One thin shaft links a servo's output to its angle sensor and carries the clutch spring. Heights are from the underside of the deck.

- Sensor: 0.838 mm square hole, z -3 to 0; no play allowed.
- Deck: 1.23 mm bore, z 0 to 2.7.
- Second gear: turns freely on the shaft, 1.23 mm bore, z 2.7 to 6.35. The shaft rests on its top.
- Final gear: guided by the shaft in two bores, 4.45 mm at z 6.95 to 8.05 and 2.33 mm at z 9.85 to 10.4. It sinks by 0.39 mm when the clutch slips.
- Spring: 3.7 mm across, 3.2 mm long as fitted. It pushes the gear up at z 9.85, with up to 40 N, and must stay centred.
- Output shaft: seats at z 10.5, M1.6 hole 2.2 mm deep. The slipping clutch drags on this joint with 9 N mm, either way, and must not unscrew it.

Bending just above the second gear reaches 90 N mm. We build 500,000 servos a year.

Bending decides the material. The bores allow 1.2 mm, and 90 / (π × 1.2³ / 32) gives about 530 MPa. Half-hard 304 wire yields at 600 MPa or more, which leaves a thin margin, and doesn't rust. Cold heading would suit the volume, but can't form this shape. From 1.2 mm wire, the collar and all above it would take about 25 mm of wire, over 20 diameters, and two blows gather about five. From 2.3 mm wire, the journal would have to lose 73% of its section, too much for half-hard 304. So the shaft is turned from half-hard 4.5 mm bar on a sliding-head lathe, which also mills the square; the thread is rolled.

The lower end is a 0.85 mm square, the largest that a 1.2 mm round holds, and 0.012 mm tight in the sensor. It starts with a 0.3 mm chamfer.

At z 6.35 a 4.4 mm collar rests on the second gear. It is cupped: the floor, 0.3 mm thick, seats the spring, and the 3.85 mm inside keeps it centred. The cup's outside guides the final gear's lower bore. Its rim stands 0.6 mm inside the gear, or 0.99 mm in a slip, and still clears the end of the bore.

Above, a 2.3 mm length guides the upper bore and ends in the shoulder at z 10.5. The M1.6 stud is 2.1 mm long, so the shoulder seats before the stud bottoms. A locking patch on its thread, not drawn in the model, holds 20 N mm against the clutch's 9.

The model, in CadQuery:

```python
"""Sensor shaft. A square for the potentiometer, a journal, a cupped collar that carries the clutch spring, two guides for the final gear, and a stud for the output shaft.

Origin at the lower end, 2.6 below the underside of the deck. Values that end in _Z count from the case's floor, where that underside is at 14.8.
"""

import cadquery as cq

LEAD_IN, BLEND, EDGE_R = 0.3, 0.2, 0.1
SENSOR_D, SENSOR_Z, SENSOR_SQUARE, SENSOR_END = 1.2, 12.2, 0.85, 2.9
STUD_D = 1.6
STUD_L = 2.1
SPRING_SEAT_Z, SPRING_SEAT_T = 21.45, 0.3  # the sensor shaft's collar
CUP_D = 4.4
CUP_H = 0.9
FLANGE_Z = 25.3
GUIDE_D = 2.3
SPRING_ROOM_D = 3.85


def sensor_profile(stud_d=STUD_D):
    """Half section of the sensor shaft, as (radius, height)."""
    r, cup_r, room_r, guide_r, stud_r = SENSOR_D / 2, CUP_D / 2, SPRING_ROOM_D / 2, GUIDE_D / 2, stud_d / 2
    seat, shoulder = SPRING_SEAT_Z - SENSOR_Z, FLANGE_Z - SENSOR_Z
    rim, top = seat + CUP_H, shoulder + STUD_L
    return [(0, 0), (r - LEAD_IN, 0), (r, LEAD_IN), (r, seat - SPRING_SEAT_T),
            (cup_r, seat - SPRING_SEAT_T), (cup_r, rim - EDGE_R), (cup_r - EDGE_R, rim), (room_r, rim), (room_r, seat),
            (guide_r, seat), (guide_r, shoulder - EDGE_R), (guide_r - EDGE_R, shoulder), (stud_r, shoulder), (stud_r, top - BLEND), (stud_r - BLEND, top), (0, top)]


shaft = cq.Workplane("XZ").polyline(sensor_profile()).close().revolve(360, (0, 0), (0, 1))
around_square = cq.Workplane("XY").circle(SENSOR_D).rect(SENSOR_SQUARE, SENSOR_SQUARE).extrude(SENSOR_END)

result = shaft.cut(around_square)
```
